A crawler is lowered into manholes by a small U-bolt, and this panel on its lid carries that U-bolt. The pull is 170 N straight up, wet, a few times a day.

Datum: x from the crawler's middle axle, tail positive; y from the centre line. The U-bolt's M4 legs pass through at x −3 and 11, y 0, with nuts above and below; the lower ones lie in pockets of the lid, 10 across and 7 deep. Two M3 screws hold the panel to the lid at x 8, y ±18.5, and carry the pull; a thin film of elastic adhesive holds the rest of it down.

At the tail a metal pad of the lid comes up through the panel, from x 90 to 131, 32 wide with 8 mm corners and 3.2 high. A tow plate lies on it and must not touch the panel. The lid's own screw heads leave 48 mm of width free. 24 a year.

At the tail the pad sets the upper limit: 3 mm of laminate would be nominally 0.2 below the tow plate. Ahead of it the full 3 mm must carry the U-bolt between two screws 37 mm apart. The bending moment is 170 × 37 / 4 = 1,570 N mm. Spread over about 40 mm of length, less two 4.5 holes, that is some 34 MPa, which I accept for phenolic laminate but want proof-loaded.

The panel is 44 wide, which leaves about 2 mm to the lid's screw heads on each side and still supports its own M3 heads. It runs from x −115 to 131.

Round the pad I leave 0.5 mm, and the cut-out is open toward the tail. Two 5.5 mm fingers remain beside it; a closed end would have put a weak strip behind the pad.

That 0.2 under the tow plate would be too little. Sheet of 3 mm can be 0.2 to 0.3 over size and the adhesive adds about 0.1, so a panel of full thickness could stand up to 0.2 too high and touch the plate. Its top is therefore milled down from x 86, 2 mm ahead of the plate, to the tail. That leaves 2.5 mm, measured from the underside so that the sheet's own thickness drops out, and 3.2 − 2.5 − 0.1 = 0.6 of clearance.

It is milled from flat sheet, with plain clearance holes and 2 mm corners.

The model, in build123d:

```python
"""Top panel."""

from build123d import *

PANEL_FROM, PANEL_TO, PANEL_W, PANEL_T, PANEL_R = -115, 131, 44, 3, 2
PANEL_SCREWS = [(8, -18.5), (8, 18.5)]
EYE_X = 4
EYE_R = 7
EYE_LEGS = [(EYE_X - EYE_R, 0), (EYE_X + EYE_R, 0)]
PAD_FROM = 90
PAD_W = 32
PAD_R = 8
PAD_PLAY = 0.5
THIN_FROM, THIN_T = 86, 2.5  # the tail is milled down to clear the tow plate
CLEAR = {2: 2.4, 3: 3.4, 4: 4.5, 5: 5.5}


def pad(grow=0, past=0):
    """The tow plate's seat, larger all round by grow, and longer at the tail by past."""
    with BuildSketch() as seat, Locations(((PAD_FROM + PANEL_TO + past) / 2, 0)):
        RectangleRounded(PANEL_TO + past - PAD_FROM + 2 * grow, PAD_W + 2 * grow, PAD_R + grow)
    return seat.sketch


with BuildPart() as panel:
    with BuildSketch():
        with Locations(((PANEL_FROM + PANEL_TO) / 2, 0)):
            RectangleRounded(PANEL_TO - PANEL_FROM, PANEL_W, PANEL_R)
        with Locations(*PANEL_SCREWS):
            Circle(CLEAR[3] / 2, mode=Mode.SUBTRACT)
        with Locations(*EYE_LEGS):
            Circle(CLEAR[4] / 2, mode=Mode.SUBTRACT)
        add(pad(PAD_PLAY, PAD_W), mode=Mode.SUBTRACT)
    extrude(amount=PANEL_T)
    with Locations((THIN_FROM, 0, THIN_T)):
        Box(PANEL_TO, 2 * PANEL_W, PANEL_T, align=(Align.MIN, Align.CENTER, Align.MIN), mode=Mode.SUBTRACT)

result = panel.part
```
